This shaft takes the slow feed motion off a gear hobber's table drive and passes it to a change gear outside the case wall. Measure inward from the change gear's inner face.

The gear is 28 mm wide, lies at −28 to 0, and has an ISO 14 bore of 6 × 26 × 30 centred on its flanks. A 4 mm washer and a 12 mm high M24 × 1.5 nut hold it. A 35 mm lip seal runs at 10 to 17. Two 6207 bearings (35 × 72 × 17) sit at 28 to 45 and 680 to 697; the cap behind the second has its floor at 703. A worm wheel's hub, 40 mm bore, occupies 310 to 364, with a 12 × 8 × 36 key centred at 337.

Torque stays below 10 N m. Gears are changed by hand, often. The inside is oily. Yearly need: 30.

Strength hardly matters: 10 N m gives under 4 MPa of torsion in the thinnest loaded section. The mating bores set the diameters, and plain C45 is enough. I turn it between centres, mill splines and key seat, and grind the seats.

The middle is 40 mm in diameter from 45 to 680. It carries the hub, and its two ends are the bearings' shoulders. At the gear end a 35 mm journal serves both bearing and seal and stops at 0, where its face locates the change gear.

Six ribs carry the gear. Their root is cut to 24.8 mm, below the gear's 26 mm bore, so the flanks centre it. A 3 mm groove at the shoulder gives the cutter room to run out. Beyond the gear comes 15 mm of M24 thread behind a relief.

The far end stops at 699, 4 mm short of the cap. Overall length is 745 mm.

The model, in build123d:

```python
"""Takeoff shaft. Its z runs inward from the worm wheel's middle, so the change gear's inner face lies at z = -350."""

import math
from build123d import *

DRIVE_Y = -435  # plane of the main, vertical and index shafts and of both large worms
MAIN_Z, INDEX_Z = 635, 400
VERTICAL_X = -671
PIVOT_Z = 1732  # hob worm; the head swivels about it
HOB_X = -335
TABLE_TURN = -15
CROSS_X = -2070
CRANK_X = -1845
FEED_Y, FEED_Z, TAKEOFF_Z = -10, 700, 500  # feed shafts
INFEED_Y, INFEED_Z = -130, 600
UPRIGHT_X, UPRIGHT_Y = -835, 90
SCREW_X = -715
LEDGE_X = -325
CASE_X = (-2480, -1715)
FACE_X = CASE_X[1]
WALL = 25
END_WALL = -2400
CHAIN_X = -1765
DECK_Z = (2066, 2105)
ARBOR_D = 31.75
INDEX_WHEEL, INDEX_WORM = (8, 100, 70, 800), (1, 70)  # normal module, teeth, face, working diameter; starts, pitch diameter
FEED_WHEEL, FEED_WORM = (4, 32, 28, 128), (1, 72)
MITRE = (6, 24)
BEVELS = (5, 18, 36)
SPEED_GEARS = (54, 46)
INDEX_MODULE, INDEX_GEARS = 3, (30, 60, 40, 80)  # 20 / N for 80 teeth
TOP_GEAR = 50
GEAR_W, GEAR_GAP = 28, 20
SHAFT_D = 40
JOURNAL_D = 35
STUB_D = 30
STUB_THREAD = 24
STUB_THREAD_L = 15
WHEEL_SEAT = (60.08, FEED_WHEEL[2] / 2)  # a feed worm wheel is shrunk on it
STUB_SPLINE = (6, 26, 30, 6)
KEYS = {28: (8, 7, 4, 3.3), 30: (8, 7, 4, 3.3), 38: (10, 8, 5, 3.3), 40: (12, 8, 5, 3.3), 60: (18, 11, 7, 4.4), 70: (20, 12, 7.5, 4.9),
        ARBOR_D: (6.35, 6.35, 3.5, 3.1), WHEEL_SEAT[0]: (10, 8, 5, 3.3)}  # DIN 6885: wide, high, deep in shaft and in hub
CARTRIDGE = (100, 80, 140, 40, 55, 120)  # body, long, flange, from, to, bolt circle
SLIP = 0.02
HUB_SEAT, STUB_SEAT = SHAFT_D - SLIP, STUB_D - SLIP
X, Y, Z = Vector(1, 0, 0), Vector(0, 1, 0), Vector(0, 0, 1)
CUT = Mode.SUBTRACT


def frame(at=(0, 0, 0), way=Z, across=None):
    """A place at a point, with its z along way."""
    way = Vector(way)
    return Plane(origin=at, z_dir=way, x_dir=across or (Y if abs(way.X) > 0.9 else X - way * way.X)).location


def polar(r, degrees):
    return r * math.cos(math.radians(degrees)), r * math.sin(math.radians(degrees))


def barrel(axis, centres, d, ends, mode=Mode.ADD):
    """Round bosses or bores along an axis; a centre is (y, z), (x, z) or (x, y)."""
    a, b = sorted(ends)
    spots = [{"x": (a, u, v), "y": (u, a, v), "z": (u, v, a)}[axis] for u, v in (centres if isinstance(centres, list) else [centres])]
    add([Solid.make_cylinder(d / 2, b - a, Plane(frame(p, {"x": X, "y": Y, "z": Z}[axis]))) for p in spots], mode=mode)


def outline(corners, plane=Plane.XY):
    """A sketch through corners (u, v) or (u, v, radius)."""
    with BuildSketch(plane) as sketch:
        turn = sum(p[0] * q[1] - q[0] * p[1] for p, q in zip(corners, corners[1:] + corners[:1]))
        Polygon(*[c[:2] for c in (corners if turn > 0 else corners[::-1])], align=None)
        for u, v, r in (c for c in corners if len(c) == 3):
            fillet(sketch.vertices().sort_by_distance((u, v, 0))[0], r)
    return sketch.sketch


def turned(profile, place=Location(), mode=Mode.ADD):
    """A profile (radius, z), revolved about the z of a place."""
    add(revolve(outline(profile, Plane.XZ), Axis.Z, mode=Mode.PRIVATE).moved(place), mode=mode)


def stepped(start, steps, bore=0, place=Location(), mode=Mode.ADD, edge=1, lead=0):
    """Diameters (d, up to z) from start on, with a chamfer at both ends and a lead-in at each shoulder."""
    edge, points = edge if mode == Mode.ADD else 0, []
    for k, (d, end) in enumerate(steps):
        begin = steps[k - 1][1] if k else start
        first = edge if k == 0 else lead * (steps[k - 1][0] < d)
        last = edge if k == len(steps) - 1 else lead * (steps[k + 1][0] < d)
        points += [(d / 2 - first, begin), (d / 2, begin + first), (d / 2, end - last), (d / 2 - last, end)]
    turned(list(dict.fromkeys([(bore / 2, start), *points, (bore / 2, steps[-1][1])])), place, mode)


def key_seat(d, z, long, side=1):
    wide, high, deep, _ = KEYS[d]
    with BuildSketch(Plane.YZ.offset(side * (d / 2 - deep))) as seat:
        with Locations((0, z)):
            SlotOverall(long, wide, rotation=90)
    extrude(seat.sketch, side * high, mode=CUT)


def splines(size, ends, play=0, mode=Mode.ADD, edge=0):
    ribs, root, outside, wide = size
    with BuildSketch(Plane.XY.offset(ends[0])) as section:
        with PolarLocations(outside / 2, ribs):
            Rectangle(outside / 2, wide + play)
        Circle(outside / 2 + 4 * play, mode=Mode.INTERSECT)
        Circle((root + play) / 2)
        if edge:
            chamfer(section.edges().filter_by(GeomType.LINE).vertices().sort_by_distance((0, 0, 0))[-2 * ribs:], edge)
    extrude(section.sketch, ends[1] - ends[0], mode=mode)


class Shaft:
    """A line of rotation along x, y or z, with its own z = 0 at origin."""

    def __init__(self, origin, way, spin=0, carrier=Location()):
        self.start, self.sign = sum(a * abs(b) for a, b in zip(origin, way)), sum(way)
        self.place = carrier * frame(origin, way) * Rot(0, 0, spin)
        self.ratio = 1

    def z(self, coordinate):
        return (coordinate - self.start) * self.sign

    def at(self, coordinate, facing=1):
        """The place of a piece on the shaft, with its z toward rising (1) or falling (-1) coordinates."""
        return self.place * Pos(0, 0, self.z(coordinate)) * Rot(0 if facing == self.sign else 180, 0, 0)

    def steps(self, start, steps, bore=0):
        stepped(self.z(start), [(d, self.z(c)) for d, c in steps], bore, lead=0.5)

    def tooth(self, teeth, point, worm):
        """Which tooth stands at a point, and the way that the teeth pass there."""
        plane = Plane(self.place)
        local = plane.to_local_coords(Vector(point))
        return math.atan2(local.Y, local.X) / math.tau * teeth, -plane.z_dir if worm else plane.z_dir.cross(Vector(point) - plane.origin)

    def meshed(self, teeth, mate, mate_teeth, point):
        """Turned so that a gap meets the mate's tooth at the pitch point; under six teeth are a worm's starts."""
        (own, way), (other, mate_way) = self.tooth(teeth, point, teeth < 6), mate.tooth(mate_teeth, point, mate_teeth < 6)
        sense = math.copysign(1, way.dot(mate_way))
        self.place *= Rot(0, 0, ((own - sense * other) % 1 - 0.5) * 360 / teeth)
        self.ratio = sense * mate_teeth / teeth  # its turns for one of the mate
        return self


def between(a, b, share):
    return Vector(a) + (Vector(b) - Vector(a)) * share


STUD_R = INDEX_MODULE * (INDEX_GEARS[2] + INDEX_GEARS[3]) / 2
STUD_ANGLE = math.degrees(math.asin((STUD_R**2 + (MAIN_Z - INDEX_Z) ** 2 - (INDEX_MODULE * (INDEX_GEARS[0] + INDEX_GEARS[1]) / 2) ** 2) / (2 * STUD_R * (MAIN_Z - INDEX_Z))))
STUD_AT = (CROSS_X + polar(STUD_R, STUD_ANGLE)[0], 0, INDEX_Z + polar(STUD_R, STUD_ANGLE)[1])
MITRE_R, WORM_R = MITRE[0] * MITRE[1] / 2, FEED_WORM[1] / 2
FEED_GEARS_X = END_WALL - GEAR_GAP
TOP_GEARS_Z = DECK_Z[1] + 43
INFEED_THRUST, FEED_THRUST = FACE_X + CARTRIDGE[4], DECK_Z[1] - CARTRIDGE[3]  # collars of the two screws
TABLE = Shaft((0, 0, 0), Z, TABLE_TURN)
INDEX = Shaft((0, DRIVE_Y, INDEX_Z), X).meshed(INDEX_WORM[0], TABLE, INDEX_WHEEL[1], (0, DRIVE_Y + INDEX_WORM[1] / 2, INDEX_Z))
DRIVEN = Shaft((CROSS_X, 0, INDEX_Z), Y).meshed(BEVELS[1], INDEX, BEVELS[2], (CROSS_X + BEVELS[0] * BEVELS[1] / 2, DRIVE_Y + BEVELS[0] * BEVELS[2] / 2, INDEX_Z))
STUD = Shaft(STUD_AT, Y).meshed(INDEX_GEARS[2], DRIVEN, INDEX_GEARS[3], between(STUD_AT, (CROSS_X, 0, INDEX_Z), 0.5))
CROSS = Shaft((CROSS_X, 0, MAIN_Z), Y).meshed(INDEX_GEARS[0], STUD, INDEX_GEARS[1], between(STUD_AT, (CROSS_X, 0, MAIN_Z), 0.5))
MAIN = Shaft((CROSS_X, DRIVE_Y, MAIN_Z), X).meshed(MITRE[1], CROSS, MITRE[1], (CROSS_X + MITRE_R, DRIVE_Y - MITRE_R, MAIN_Z))
VERTICAL = Shaft((VERTICAL_X, DRIVE_Y, MAIN_Z), Z).meshed(MITRE[1], MAIN, MITRE[1], (VERTICAL_X - MITRE_R, DRIVE_Y, MAIN_Z + MITRE_R))
WORM = Shaft((HOB_X, DRIVE_Y, PIVOT_Z), X).meshed(MITRE[1], VERTICAL, MITRE[1], (VERTICAL_X + MITRE_R, DRIVE_Y, PIVOT_Z + MITRE_R))
TAKEOFF = Shaft((CROSS_X, FEED_Y, TAKEOFF_Z), X).meshed(FEED_WHEEL[1], DRIVEN, FEED_WORM[0], (CROSS_X, FEED_Y, INDEX_Z + WORM_R))
FEED = Shaft((FACE_X, FEED_Y, FEED_Z), X).meshed(SPEED_GEARS[0], TAKEOFF, SPEED_GEARS[1], (END_WALL, FEED_Y, (FEED_Z + TAKEOFF_Z) / 2))
CRANK = Shaft((CRANK_X, 0, INFEED_Z), Y).meshed(FEED_WHEEL[1], FEED, FEED_WORM[0], (CRANK_X, FEED_Y, FEED_Z - WORM_R))
INFEED = Shaft((INFEED_THRUST, INFEED_Y, INFEED_Z), X).meshed(MITRE[1], CRANK, MITRE[1], (CRANK_X + MITRE_R, INFEED_Y - MITRE_R, INFEED_Z))
UPRIGHT = Shaft((UPRIGHT_X, UPRIGHT_Y, FEED_Z), Z).meshed(FEED_WHEEL[1], FEED, FEED_WORM[0], (UPRIGHT_X, FEED_Y + WORM_R, FEED_Z))
SCREW = Shaft((SCREW_X, 0, FEED_THRUST), Z).meshed(TOP_GEAR, UPRIGHT, TOP_GEAR, ((SCREW_X + UPRIGHT_X) / 2, UPRIGHT_Y / 2, 0))


class Places:
    """The copies of one piece, each under the name of where it works."""

    def __init__(self, name, **places):
        self.name, self.at = name, places

    def __iter__(self):
        return iter(self.at.values())

    def __call__(self, where, part=""):
        return f"{self.name}{part}-{list(self.at).index(where) + 1}"


CROSS_MITRE = CROSS.at(DRIVE_Y, -1)  # on this side, table and feed run as a right-hand hob needs
MITRES = Places("Mitre gear", main=MAIN.at(CROSS_X), vertical=VERTICAL.at(MAIN_Z), worm=WORM.at(VERTICAL_X), crank=CRANK.at(INFEED_Y, -1), infeed=INFEED.at(CRANK_X))
PINION, BEVEL_WHEEL, PINION_BACK = DRIVEN.at(DRIVE_Y), INDEX.at(CROSS_X), 125
KEYED_WORMS = Places("Feed worm", takeoff=DRIVEN.at(FEED_Y), infeed=FEED.at(CRANK_X, -1))
TAKEOFF_HUB = TAKEOFF.at(CROSS_X, -1)
MUFF_L, MUFF_AT = 116, {"case": -1472, "worm": LEDGE_X - 80, "feed": FACE_X + 80}
MUFFS = Places("Muff coupling", case=INDEX.at(MUFF_AT["case"]), worm=INDEX.at(MUFF_AT["worm"]))
FEED_SPROCKET = FEED.at(CHAIN_X, -1)
HUB_KEY = 81
HUB_KEYS = Places("Hub key", cross=CROSS_MITRE * Pos(0, 0, HUB_KEY), **{k: p * Pos(0, 0, HUB_KEY) for k, p in MITRES.at.items() if k != "crank"},
                  pinion=PINION * Pos(0, 0, PINION_BACK - 28), bevel=BEVEL_WHEEL * Pos(0, 0, HUB_KEY),
                  **{f"{k}_worm": p for k, p in KEYED_WORMS.at.items()}, sprocket=FEED_SPROCKET * Pos(0, 0, 18), screw=SCREW.at(TOP_GEARS_Z + 20),
                  **{f"{k}_{end}": p * Pos(0, 0, s * MUFF_L / 4) for k, p in MUFFS.at.items() for end, s in (("left", -1), ("right", 1))}, takeoff_hub=TAKEOFF_HUB * Pos(0, 0, 13))


def spline_stub(shoulder, s, set_back=0):
    """Cuts a change gear's seat down to its ribs, which centre the gear by their flanks; the cutter runs out in a groove at the shoulder."""
    ends, (ribs, root, *rest) = sorted((shoulder - s * set_back, shoulder + s * GEAR_W)), STUB_SPLINE
    with BuildPart(mode=Mode.PRIVATE) as waste:
        barrel("z", (0, 0), STUB_D + 2, ends)
        splines((ribs, root - 1.2, *rest), sorted((shoulder + s * 3, shoulder + s * GEAR_W)), mode=CUT)
        barrel("z", (0, 0), root - 1.4, ends, CUT)
    add(waste.part, mode=CUT)


def stub_before(face):
    """Start and steps of a change gear's seat whose shoulder is at face and whose thread and relief lie before it."""
    return face - GEAR_W - 3 - STUB_THREAD_L, [(STUB_THREAD, face - GEAR_W - 3), (STUB_THREAD - 2.3, face - GEAR_W + 1), (STUB_SEAT, face)]


start, stub = stub_before(FEED_GEARS_X)
with BuildPart() as shaft:
    TAKEOFF.steps(start, [*stub, (JOURNAL_D, END_WALL + WALL), (HUB_SEAT, FACE_X - WALL), (JOURNAL_D, FACE_X - 6)])
    spline_stub(TAKEOFF.z(FEED_GEARS_X), -1)
    key_seat(SHAFT_D, TAKEOFF.z(HUB_KEYS.at["takeoff_hub"].position.X), 36)

result = shaft.part
```
